We need 4,000 a year of a part that closes the right-hand end of an air actuator's cylinder and passes air from a gallery in the cylinder wall to the space behind the piston. From the bore's axis, with y sideways and z up, the aluminium housing's flat end face has a bore mouth 64.4 mm across, the 4 mm gallery at y -29, z -22, and M6 threads 14 mm deep at y -25 and 25, each at z -32.5 and 30.5; one O-ring of 1.5 mm cord must seal bore and gallery together, and at full stroke a 40 mm spigot on the piston comes 10 mm out past the face. Plant air at up to 8 bar pushes the part off with 0.8 MPa x π x 64.4²/4 = 2.6 kN over the bore alone, once in each open-and-shut cycle, for 36,500 cycles beside a hot water line.

Die casting in A380 suits 4,000 a year here, because the seal groove and air channel come out of the die and only the joint face needs machining. The outside is powder coated.

A flat cap would be struck by the piston's spigot, so the middle is a dome. Its hollow is 17 mm deep and leaves 7 mm beyond the spigot. The dome's walls are an even 3 mm and lean about 4 degrees to leave the die. At 8 bar its flat end, held at the rim, works at 0.75 x 0.8 MPa x (26.7/3)² = 48 MPa.

The groove is pear-shaped and runs round bore and gallery, so one ring seals both. It is 1.15 mm deep, which squeezes the 1.5 mm cord by 23%. Inside it, a channel 4 mm wide and 2.5 mm deep leads from the gallery into the dome.

Four 6.6 mm holes take M6 screws. The plate is 6.5 mm thick under their heads.

The model, in CadQuery:

```python
"""Right cap."""

from math import acos, atan2, cos, degrees, sin
import cadquery as cq

DRAFT = 1
CLEAR = {3: 3.4, 5: 5.5, 6: 6.6}
SMALL_GROOVE = 2
BASE_Z = -42.5
TOP_Z = 45
WALL_Y, SHOULDER_Z, TOP_Y, BASE_Y = 36, 37.5, 20.5, 33.5
PAD_Y, PAD_TOP, PAD_BOTTOM = -47, 6.5, -37.5
GALLERY = (-29, -22)
AIRWAY = 4
CAP_SCREWS = [(y, z) for y in (-25, 25) for z in (-32.5, 30.5)]
CAP_T, PLATE_T, DOME_H, DOME_D = 5, 6.5, 20, 61
DOME_WALL, CAP_SEAL_R, CAP_SEAL_LOOP, CAP_SEAL_DEPTH, CHANNEL_DEPTH = 3, 33.6, 3.6, 1.15, 2.5


def turned(points):
    """A solid of revolution about X from (radius, place along the axis) corners."""
    plane = cq.Plane(origin=(0, 0, 0), xDir=(0, 1, 0), normal=(0, 0, -1))
    return cq.Workplane(plane).placeSketch(outline(points)).revolve(360, (0, 0, 0), (0, 1, 0))


def outline(corners):
    """A sketch from corners (u, v) or (u, v, radius)."""
    sketch = cq.Sketch().polygon([c[:2] for c in [*corners, corners[0]]])
    for u, v, radius in (c for c in corners if len(c) == 3):
        sketch = sketch.vertices(cq.NearestToPointSelector((u, v, 0))).fillet(radius).reset()
    return sketch


SECTION = [(BASE_Y, BASE_Z, 2), (WALL_Y, PAD_BOTTOM + 10, 10), (WALL_Y, SHOULDER_Z, 2), (TOP_Y + 1, SHOULDER_Z, 2.5), (TOP_Y, TOP_Z, 2),
           (-TOP_Y, TOP_Z, 2), (-TOP_Y - 1, SHOULDER_Z, 2.5), (-WALL_Y, SHOULDER_Z, 2), (-WALL_Y, PAD_TOP, 3), (PAD_Y, PAD_TOP, 2),
           (PAD_Y, PAD_BOTTOM, 2), (-BASE_Y, PAD_BOTTOM, 2), (-BASE_Y, BASE_Z, 2)]
GALLERY_ANGLE = atan2(GALLERY[1], GALLERY[0])
CAP_SEAL_TURN = acos((CAP_SEAL_R - CAP_SEAL_LOOP) / cq.Vector(*GALLERY).Length)  # from the gallery to where the straights touch
CAP_SEAL_WAYS = [cq.Vector(cos(GALLERY_ANGLE + side * CAP_SEAL_TURN), sin(GALLERY_ANGLE + side * CAP_SEAL_TURN)) for side in (1, -1)]


def cap_seal_path():
    # The middle line of a cap's seal, round bore and gallery
    place, along, (a, b) = cq.Vector(*GALLERY), cq.Vector(*GALLERY).normalized(), CAP_SEAL_WAYS
    start, touch = a * CAP_SEAL_R, place + b * CAP_SEAL_LOOP
    return (
        cq.Workplane("YZ")
        .moveTo(start.x, start.y)
        .threePointArc(along * -CAP_SEAL_R, b * CAP_SEAL_R)
        .lineTo(touch.x, touch.y)
        .threePointArc(place + along * CAP_SEAL_LOOP, place + a * CAP_SEAL_LOOP)
        .close()
    )


CHANNEL = [cq.Vector(*GALLERY).normalized() * r for r in (DOME_D / 2 - DOME_WALL - 2, cq.Vector(*GALLERY).Length - 0.8)]


def cap_form():
    """The outside of the right cap, from its joint face."""
    form = (
        cq.Workplane("YZ")
        .placeSketch(outline(SECTION))
        .extrude(CAP_T, taper=2 * DRAFT)
        .faces(">X").edges().fillet(1)
    )
    plate = (
        cq.Workplane("YZ", origin=(CAP_T, 0, (SHOULDER_Z + BASE_Z) / 2 + 0.7))
        .placeSketch(cq.Sketch().rect(2 * BASE_Y - 2.6, SHOULDER_Z - BASE_Z - 4).vertices().fillet(4))
        .extrude(PLATE_T - CAP_T, taper=15)
    )
    dome = turned([(0, CAP_T), (DOME_D / 2 + 2, CAP_T), (DOME_D / 2 + 2, PLATE_T), (DOME_D / 2, PLATE_T, 1.5),
                   (DOME_D / 2 - 1, DOME_H, 2), (0, DOME_H)])
    return form.union(plate).union(dome)


def cap_room():
    # The hollow of the dome
    r = DOME_D / 2 - DOME_WALL
    return turned([(0, 0), (r + 0.5, 0), (r - 0.8, DOME_H - DOME_WALL, 1.5), (0, DOME_H - DOME_WALL)])


def cap_grooves():
    # The seal's groove, and a channel that leads the gallery's air behind the piston
    inside = cap_seal_path().offset2D(-SMALL_GROOVE / 2).extrude(CAP_SEAL_DEPTH, both=True)
    groove = cap_seal_path().offset2D(SMALL_GROOVE / 2).extrude(CAP_SEAL_DEPTH, both=True).cut(inside)
    middle = (CHANNEL[0] + CHANNEL[1]) * 0.5
    channel = (
        cq.Workplane("YZ")
        .center(middle.x, middle.y)
        .slot2D((CHANNEL[1] - CHANNEL[0]).Length + AIRWAY, AIRWAY, degrees(GALLERY_ANGLE))
        .extrude(CHANNEL_DEPTH, both=True)
    )
    return groove.union(channel)


screw_holes = cq.Workplane("YZ").pushPoints(CAP_SCREWS).circle(CLEAR[6] / 2).extrude(DOME_H, both=True)

result = cap_form().cut(cap_room()).cut(cap_grooves()).cut(screw_holes)
```
